When a gear shifter has no cable tension, as during a cable change, something must still turn its spool back to the highest gear. That is this spring's only job.

Datum: the spool's axis and its lower face; angles anticlockwise, seen from above, with the spool at rest.
1. Space in the spool: a ring between radius 5.65 and 8.7 mm, above a floor at 1.7 mm. The fixed roof is at 8 mm.
2. Roof anchor: a 1 mm hole at (5.5, −4.7), running up from the roof.
3. Spool anchor: a catch in a window through the floor, at radius 7, 174°.
4. The spool turns 149° anticlockwise from rest; the spring must drive it clockwise.
5. Torque: at least 10 N mm at rest, and at most 50 N mm at full travel, since the thumb works against it.
6. Greased, but damp gets in.
7. Fitted by hand; 60,000 a year.

A torsion spring fits a flat ring and a long, soft travel. It is coiled from 0.7 mm stainless 301 wire, which needs no coating against damp.

As fitted, and as modelled, it has 5.5 turns at a mean radius of 6.8 mm. It must be coiled with 80 degrees less, which makes 5.28 turns at 7.09 mm; coiled to the model's shape, it would give no torque at rest. Its rate is 185,000 x 0.7⁴ / (64 x 13.6 x 5.5) = 9.3 N mm per radian. Fitted with 80 degrees of preload it gives 13 N mm at rest, and 37 N mm after another 149 degrees.

The coil climbs clockwise, so the spool's travel winds it tighter. It then shrinks to an inside radius of about 6.0 mm and still clears the 5.65 mm post. Its pitch is 0.78 mm as fitted and 0.73 mm fully wound, so the 0.7 mm coils do not jam between floor and roof.

Both legs end in hooks along the axis: one rises 2.8 mm into the roof's hole, the other drops 2.5 mm through the floor's window to the catch.

The model, in FreeCAD:

```python
"""Spool spring, drawn as fitted with the spool at rest: wound 80 degrees from its free shape.

The origin is on the spool's axis, 3 mm below the spool's lower face.
"""

import math

import FreeCAD as App
import Part
from FreeCAD import Vector

SPOOL_SPRING = dict(wire=0.7, r=6.8, start=160, wound=-1980, z=(5.7, 10), ends=((1.7, -2.5), (2.5, 2.8)))


def spring_path(spring):
    """The centre line of a torsion spring: hook, leg, coil, leg, hook."""
    (z0, z1), turns = spring["z"], abs(spring["wound"]) / 360
    helix = Part.makeHelix((z1 - z0) / turns, z1 - z0, spring["r"], 0, spring["wound"] < 0)
    helix = helix.rotated(Vector(0, 0, 0), Vector(0, 0, 1), spring["start"])
    coil = helix.translated(Vector(0, 0, z0)).Edges[0]

    hooks = []
    bend = 2 * spring["wire"]
    for end, way, (leg, rise) in zip((coil.FirstParameter, coil.LastParameter), (-1, 1), spring["ends"]):
        root = coil.valueAt(end)
        tangent = coil.tangentAt(end)
        out = Vector(tangent.x, tangent.y, 0).normalize() * way
        up = Vector(0, 0, 1 if rise > 0 else -1)
        knee = root + out * leg
        middle = knee + (up - out) * (bend * (1 - math.sqrt(0.5)))
        hooks.append((root, knee - out * bend, middle, knee + up * bend, knee + Vector(0, 0, rise)))

    (root0, leg0, middle0, hook0, tip0), (root1, leg1, middle1, hook1, tip1) = hooks
    return Part.Wire(
        [
            Part.LineSegment(tip0, hook0).toShape(),
            Part.Arc(hook0, middle0, leg0).toShape(),
            Part.LineSegment(leg0, root0).toShape(),
            coil,
            Part.LineSegment(root1, leg1).toShape(),
            Part.Arc(leg1, middle1, hook1).toShape(),
            Part.LineSegment(hook1, tip1).toShape(),
        ]
    )


spring = SPOOL_SPRING

path = spring_path(spring)
tip = path.Edges[0].valueAt(path.Edges[0].FirstParameter)
profile = Part.Wire([Part.Circle(tip, Vector(0, 0, 1), spring["wire"] / 2).toShape()])
result = path.makePipeShell([profile], True, False)
Part.show(result)
```
